In a hand-pumped jack, one swinging yoke drives two pump pistons side by side. Design the rolling piece between them.

It turns on an 11.9 mm pin between two lugs whose cast faces are 88 mm apart. The pistons' flat heads are 30 and 43 mm across, centred 20 mm either side of the middle. Springs keep them pressed on your piece. Over a 60° swing the contact wanders about 6 mm across the heads.

The smaller piston pushes with up to 10 kN, the larger with about 1.5 kN including the springs. A joint 20 mm in diameter lies 27.9 mm from the pin, centre to centre. Its shaft, equally thick, runs parallel to the pistons; at the end of the swing the pin's centre is 21.7 mm from the shaft's axis. Grease is likely, regular care is not. 4,000 a year.

Both pistons move together, so one plain sleeve can serve them. It is 87 mm long, which leaves 0.5 mm at each lug for the rough cast faces.

The outside is 18 mm, a stock bar size, and the bore 12 mm. With its 3 mm wall the sleeve is about four times as stiff as the pin, so it takes most of the bending between the lugs. Even all of it, 10,000 × 24 × 64 / 88 + 1,500 × 24 × 24 / 88 = 184,000 N·mm on a section modulus of 459 mm³, makes about 400 MPa, which the hardened steel chosen below bears. The sleeve clears the joint by 27.9 − 9 − 10 = 8.9 mm, and the joint's shaft by 21.7 − 9 − 10 = 2.7 mm at the end of the swing.

Contact on the small head decides the material. With 10 kN over about 30 mm on a 9 mm radius, the pressure is 0.418 × √(10,000 × 206,000 / (30 × 9)) = 1,150 MPa. Soft steel would flatten, so the roller is C45 hardened to 45 HRC.

It is cut from bright bar, drilled, reamed and blackened. Small chamfers keep the ends from scraping the lugs. Because it rolls, it drags the pistons sideways less than a fixed bar would.

The model, in CadQuery:

```python
"""Roller."""

import cadquery as cq

ROLLER_D = 18
ROLLER_PIN = 12
YOKE_Y = (44, 58)

ROLLER_Y = YOKE_Y[0] - 0.5

result = (
    cq.Workplane("XY")
    .circle(ROLLER_D / 2)
    .extrude(2 * ROLLER_Y)
    .edges("%CIRCLE")
    .chamfer(0.5)
    .faces(">Z")
    .workplane()
    .hole(ROLLER_PIN)
)
```
